A bending roller needs an axle. The roller is 12.7 mm high with an 8 mm bore, and stands on a tool plate. The axle is held only from above, in an 8 mm hole through the head of an iron holder. That head begins 13.2 mm above the plate and ends 39.8 mm above it.

An M6 set screw with a flat point, about 4 mm across, comes in from the side, 26.3 mm above the plate. Users swap the roller for another tool several times a day, so the axle has to come out at the top without hammering, even after the screw has been tightened hard many times. It must not touch the plate.

The worst load is 2750 N sideways, 4 mm above the plate, and 1.5 times that in an overload. 300 a year.

This is a cantilever, and its worst section is at the head's lower face. The moment there is 2750 x 9.2 mm = 25 N m. At 7.97 mm diameter that gives about 510 MPa, and about 760 MPa in an overload. Soft steel would bend, so the pin is O1 tool steel, turned, hardened and ground.

The pin is 40 mm long, and goes in and out at the top. Its foot stays 0.5 mm above the plate, and its upper end stands slightly out of the holder, where a magnet can draw it out.

On a plain pin nothing sets that height. It drops the 0.5 mm onto the plate, and the screw can clamp it there, so it rubs. The top 2 mm of this pin is therefore a head 11 mm across, with its underside 38 mm above the foot. A relief under the head, 1 mm wide and 0.3 mm deep, lets the grinding wheel run out, so the head sits flat. It rests in a flat recess 12 mm across, which the holder's designer is asked to cut into the top of the holder, down to 38.5 mm above the plate. The pin's top so stays 40.5 mm above the plate, and clears the cross handle of the pin that locks the stock, which sweeps over the holder at 42 mm. The pin still lifts out at the top.

The set screw bears in a waist 7 mm in diameter, centred 25.75 mm above the foot. Any burr that it raises stays below the ground diameter and cannot jam in the hole. The waist has a 4.8 mm flat length for the screw's point and 1 mm radii at its ends. It lies well inside the holder's head, away from the highest bending.

The model, in OpenSCAD:

```openscad
// Nose pin. With its screw backed off it lifts out at the top, so the roller is changed with the holder still set.
//
// z = 0 is the pin's foot, drawn 0.5 mm above the plate. GAUGE_Z, the height of the screw, and PIN_Z, that of the foot,
// count from a level 0.25 mm below the top of the plate.

$fn = 96;

EDGE = 0.5;
GAUGE_Z = 26.5;
PIN_D = 7.97;
PIN_L = 40;
PIN_Z = 0.75;
PIN_CHAMFER = 0.8;
PIN_HEAD_D = 11;  // rests in a recess in the holder's top, and keeps the foot off the plate
PIN_HEAD_T = 2;
RELIEF_W = 1;  // run-out for the grinding wheel, under the head
RELIEF_H = 0.3;
WAIST_D = 7;  // the point of the pin's screw sits in it
WAIST_W = 4.8;
WAIST_R = 1;
WAIST_Z = GAUGE_Z - PIN_Z;

module waist() {
    translate([WAIST_D / 2 + WAIST_R, WAIST_Z])
        hull()
            for (y = [-WAIST_W / 2, WAIST_W / 2])
                translate([0, y])
                    circle(r = WAIST_R);
}

module pin() {
    head_z = PIN_L - PIN_HEAD_T;
    relief_z = head_z - RELIEF_W;

    rotate_extrude()
        difference() {
            polygon([
                [0, 0],
                [PIN_D / 2 - EDGE, 0],
                [PIN_D / 2, EDGE],
                [PIN_D / 2, relief_z],
                [PIN_D / 2 - RELIEF_H, relief_z],
                [PIN_D / 2 - RELIEF_H, head_z],
                [PIN_HEAD_D / 2, head_z],
                [PIN_HEAD_D / 2, PIN_L - PIN_CHAMFER],
                [PIN_HEAD_D / 2 - PIN_CHAMFER, PIN_L],
                [0, PIN_L]
            ]);
            waist();
        }
}

pin();
```
